- Closes the open end of a frame rail on a crop-spraying drone, so that spray and wash water stay out.
- The rail is an aluminium channel, 60 mm high and 24 mm deep from its back. Back and flanges are 2 mm thick.
- Inside each flange a bead, from 8 to 16 mm off the back, leaves 49 mm clear between the two beads.
- The nearest screws cross the beads 15 mm in from the rail's end.
- At the front, a plate's edge stands level with the channel's open side, in front of the rail's end. Nothing may reach past that line.
- At both ends of the rail a cross channel butts against the open side, its back flush with the rail's end. It is fitted after the cap, and the front plate after that.
- No load but a hose jet. Sun, pesticide and fertiliser.
- 40,000 a year.

The cap has to cover the section and find its own place. At 40,000 a year it is injection moulded, in ASA, which stands the sun.

A 2 mm plate of 60 x 23.4 mm covers the rail's end. Centred on the channel's depth, it stays 0.3 mm inside the open side, clear of the neighbouring plate. Behind it a spigot of 48.2 x 19.6 mm enters between the beads with 0.4 mm a side, so the cap can't slip up or down by more than that, and the plate then still covers 1.6 mm of the 2 mm flange that it slips away from. It is 6 mm long and ends well before the screws at 15 mm.

The spigot needs that much play, because an extruded gap of 49 mm can come out some 0.4 mm narrower. With only 0.1 mm a side it would be 0.2 mm too high for such a rail. With 0.4 mm a side it still has 0.2 mm a side there.

Nothing stops the cap toward the open side. It is therefore pushed against the rail's back when it is bedded, which takes up 0.2 mm and leaves the plate 0.5 mm inside the open side.

The spigot is hollow, with a wall of about 1.5 mm, so there is no thick block behind the plate to sink. Its faces have 0.6° of draft inside and out. With no load to hold, the cap needs no screws: it is bedded in sealant, which also fills the gaps round the beads. On the open side the plate has no rail behind it, and a slit of 0.5 mm is left beside the cross channel, which would let water in. Once that channel stands, and before the front plate goes on, the slit is filled with sealant from outside and wiped clean.

CAD program (build123d, mm):

```python
"""Rail cap. Shuts the end of a rail; it is bedded in sealant, with its spigot between the beads.

The origin is in the middle of the channel's section, on the plate's outer face. X runs along the rail's height, Z into the rail.
"""

from build123d import *

CHANNEL_H = 60
CHANNEL_W = 24
CHANNEL_WEB = 2
BEAD_T = 5.5
RAIL_CAP_T = 2


def level(z):
    return Plane.XY.offset(z)


def panel(size, radius, plane=Plane.XY, at=(0, 0)):
    """A rectangle with rounded corners."""
    with BuildSketch(plane) as sketch:
        with Locations(at):
            RectangleRounded(size[0], size[1], radius)
    return sketch.sketch


# 0.4 a side between the beads, whose gap can come out 0.4 narrower
spigot = (CHANNEL_H - 2 * BEAD_T - 0.8, CHANNEL_W - 2 * CHANNEL_WEB - 0.4)
with BuildPart() as part:
    extrude(panel((CHANNEL_H, CHANNEL_W - 0.6), 0.5), RAIL_CAP_T)
    extrude(panel(spigot, 3, level(RAIL_CAP_T)), 6, taper=0.6)
    extrude(panel([side - 3 for side in spigot], 1.5, level(RAIL_CAP_T)), 6, taper=-0.6, mode=Mode.SUBTRACT)

result = part.part
```
